One key on top of a robot vacuum works two switches, one under each end.

- Datum: centre of an oval ring, on its top face; z up, long axis fore and aft.
- The ring's opening is an ellipse of 31.4 × 20.4 mm at the top and 31.2 × 20.2 mm at its underside, z = −3.7.
- Below the ring is an oval pocket of 37.2 × 26.2 mm with its floor at z = −5.9. Two 7 mm holes go through the floor, 7.5 mm either side of centre on the long axis.
- Under each hole is a tactile switch. Its tip is at z = −8.6, travels 0.4 mm and springs back.
- Pressing one end must work that switch only. The key must not fall out or rattle far, and at rest it must not stand above the ring.
- Indoors, pressed by wet or dusty fingers.
- The key goes in from above, before the ring.
- Quantity: 60,000 a year.

One key for two switches has to rock, so it gets no hinge: it floats on the two switch tips, and the ring keeps it in.

It is an injection-moulded ABS cap with a 2 mm top, 0.1 mm below the ring's face. Its sides clear the opening by 0.2 to 0.3 mm. A flange of 36 × 25 mm, 1 mm thick, lies under the ring with 0.4 mm above it and 0.8 mm below.

Those gaps come from the rocking. When a press no further out than a switch sends it down 0.4 mm, the key turns about the other switch, 15 mm away. The flange's near end, 25.5 mm from that switch, sinks 0.68 mm, and its far end rises 0.28 mm. Neither touches. A press further out, near the key's tip, first lifts the other pin off its switch, until the flange's far end meets the ring, 0.4 mm up. The key then turns about that end, 25.5 mm from the pressed switch, which still goes down its 0.4 mm. The near end sinks 0.73 mm and clears the floor by 0.07 mm.

Two pins, 2.8 mm across at the root and slightly tapered, reach down from the top to the switch tips. The cap is hollow around them, which keeps the walls near 1.4 mm. The gate goes on the flange, where nobody sees it.

The part in FreeCAD (millimetres):

```python
"""Keypad. It floats on the two switches, and rocks to the end that is pressed.

The origin is on the floor under the robot's centre; the datum on the ring's top face lies at (0, -133, 83.2).
"""

import math
import FreeCAD as App
import Part
from FreeCAD import Vector

DRAFT = 0.55
LEAN = math.tan(math.radians(DRAFT))
WALL = 2.0
DECK = 83
SHELL_TOP = 80.5
BUTTON_Y, BUTTON_W, BUTTON_L, BUTTON_PITCH, KEY_TRAVEL = -133, 27, 38, 15, 0.4
KEYPAD_Z = SHELL_TOP - WALL - KEY_TRAVEL
BOARD_Z = 60
BOARD_T = 1.6


def drafted(d, at, z0, z1, draft):
    """The outline at z0, narrowing toward z1."""
    height = abs(z1 - z0)
    end_radius = d / 2 - height * math.tan(math.radians(draft))
    return Part.makeCone(d / 2, end_radius, height, Vector(at[0], at[1], z0), Vector(0, 0, z1 - z0))


BUTTONS = [(0, BUTTON_Y + s * BUTTON_PITCH / 2) for s in (-1, 1)]


def button_oval(inset, z):
    ellipse = Part.Ellipse(
        Vector(0, BUTTON_Y + BUTTON_L / 2 - inset, z),
        Vector(-(BUTTON_W / 2 - inset), BUTTON_Y, z),
        Vector(0, BUTTON_Y, z),
    )
    return Part.Wire([ellipse.toShape()])


def oval_prism(inset, z0, z1):
    return Part.Face(button_oval(inset, z0)).extrude(Vector(0, 0, z1 - z0))


def oval_post(inset, z0, z1):
    """Narrows toward z1."""
    return Part.makeLoft([button_oval(inset + abs(z - z0) * 2 * LEAN, z) for z in (z0, z1)], True)


part = oval_post(3.55, KEYPAD_Z, DECK + 0.1)
part = part.fuse(oval_prism(1, KEYPAD_Z, KEYPAD_Z + 1)).removeSplitter()
part = part.cut(oval_prism(5, KEYPAD_Z - 1, DECK - 1.9))
part = part.multiFuse([drafted(2.8, at, DECK - 1, BOARD_Z + BOARD_T + 13, 1) for at in BUTTONS])

result = part.removeSplitter()
Part.show(result)
```
